When a boring carriage is pushed off-centre, it tries to lift off its two beams. Under each beam's inner edge, one piece must hold it down and still let it slide.

- Datum: the floor of a groove in the carriage's side wall, 4 mm deep and 30.2 mm high. The groove's lower flank may carry load. Three M12 threads, 21 mm deep, lie at its mid-height, 35 mm apart.
- The beam's inner face is 14.5 mm from the datum, and its underside is 10.15 mm above the piece.
- A bronze pad of 80 x 30 x 8 mm on a 2 mm shim fills that gap but for 0.15 mm of play, which lets it slide. It is held by two M6 screws 35 mm apart.
- Legs under the beam begin 62.5 mm from the datum and must pass freely.
- Load: 49 kN, downwards on the pad.
- It must come off for re-shimming.
- Ten a year.

Bright flat bar already has the 30 mm height that the groove needs, so the keeper is S355 bar, sawn to 130 mm, drilled and tapped. One long edge stands in the groove, whose flank takes the 49 kN.

It reaches 50 mm out, and the pad's middle sits at 35 mm, so the whole pad lies under the beam. The screw heads sink 10 mm into counterbores and stand out by 2 mm, which leaves 10.5 mm to the legs. An M12 x 60 screw then has 20 mm of thread in the wall.

At the wall's face the lever is 31 mm. The bar bends with 1,519 N m over 19,170 mm³, the screw holes taken off, which is 79 MPa. The screws only stop it tipping: I estimate 43 kN in each, against 60 kN of preload in grade 10.9. The pad's M6 threads are 12 mm deep and lie midway between the M12 holes, so they do not meet.

The part in CadQuery (millimetres):

```python
"""Keeper. z runs outwards from the groove's floor, and y points up to the beam."""

import math
import cadquery as cq

PITCH = {6: 1, 8: 1.25, 10: 1.5, 12: 1.75, 16: 2, 20: 2.5}  # ISO metric coarse threads
CLEAR = {6: 6.6, 8: 9, 10: 11, 12: 13.5, 16: 17.5, 20: 22}  # ISO 273 medium clearance holes
TAP_DRILL = {6: 5, 8: 6.8, 10: 8.5, 12: 10.2, 16: 14, 20: 17.5}
PAD_PITCH = 35
KEEPER_L = 130
KEEPER_H = 30
KEEPER_PITCH = 35
KEEPER_SINK = (20, 10)
KEEPER_W = 50
KEEPER_PAD_AT = 35
KEEPER_THREAD = 12


def drilled_depth(d, depth):
    return depth + math.ceil(3 * PITCH[d])


def tapped(points, d, depth):
    """A blind tapped hole at each current location."""
    return points.cboreHole(TAP_DRILL[d], d, depth, drilled_depth(d, depth))


KEEPER_HOLES = [-KEEPER_PITCH, 0, KEEPER_PITCH]

keeper = (
    cq.Workplane("XY")
    .box(KEEPER_L, KEEPER_H, KEEPER_W, centered=(True, True, False))
    .faces(">Z")
    .workplane()
    .pushPoints([(x, 0) for x in KEEPER_HOLES])
    .cboreHole(CLEAR[12], KEEPER_SINK[0], KEEPER_SINK[1])
)
keeper = tapped(
    keeper.copyWorkplane(cq.Workplane("ZX", origin=(0, KEEPER_H / 2, 0)))
    .pushPoints([(KEEPER_PAD_AT, s * PAD_PITCH / 2) for s in (1, -1)]),
    6,
    KEEPER_THREAD,
)

result = keeper
```
